A grip's stem hangs in a tester's holder on an 8 mm cross pin. The pin has 0.06 mm of play in the stem and as much in the holder, and this shows as false travel when a test begins. A thin nut on the stem is to draw the stem tight against the pin. Design the piece between nut and holder.

The holder's mouth is flat from 21 to 36 mm diameter. The stem's 20 mm spigot ends 1 mm inside the mouth; from there an M12 thread goes on. The nut is 18 mm across flats and 6 mm high. From the mouth to the next nut on the stem there are at least 17.8 mm, for this piece, the thin nut and its slackening.

Allow for 5 kN from the nut, about the machine's rated pull. It is loosened at every change of grip, with a spanner. Two per machine, 400 a year.

The nut measures 20.8 mm over its corners and would find no seat at the 21 mm mouth. A ring has to bridge that opening, and then the nut can take out the 0.06 + 0.06 = 0.12 mm of play.

The ring is 36 mm in diameter, as wide as the flat on the holder's mouth. With 0.8 mm chamfers it bears from 21 to 34.4 mm, or 583 mm², so 5 kN press with only 5,000/583 = 9 N/mm². The stem's spigot ends 1 mm inside the mouth, so the flat face meets the holder alone. The bore of 12.5 mm slips over the M12 thread.

At 7 mm thick the ring is stiff across the opening, and at least 17.8 - 7 - 6 = 4.8 mm remain for slackening the nut.

It is parted from C45 bar, faced, and chromed, because the nut rubs on it at every change of grip. Both rims are chamfered for the hand.

CAD program (FreeCAD, mm):

```python
"""Lock ring."""

import FreeCAD as App
import Part
from FreeCAD import Vector

RING_D = 36
RING_BORE = 12.5
RING_T = 7

ring = Part.makeCylinder(RING_D / 2, RING_T)
ring = ring.makeChamfer(0.8, [e for e in ring.Edges if isinstance(e.Curve, Part.Circle)])
bore = Part.makeCylinder(RING_BORE / 2, RING_T)

result = ring.cut(bore)
Part.show(result)
```
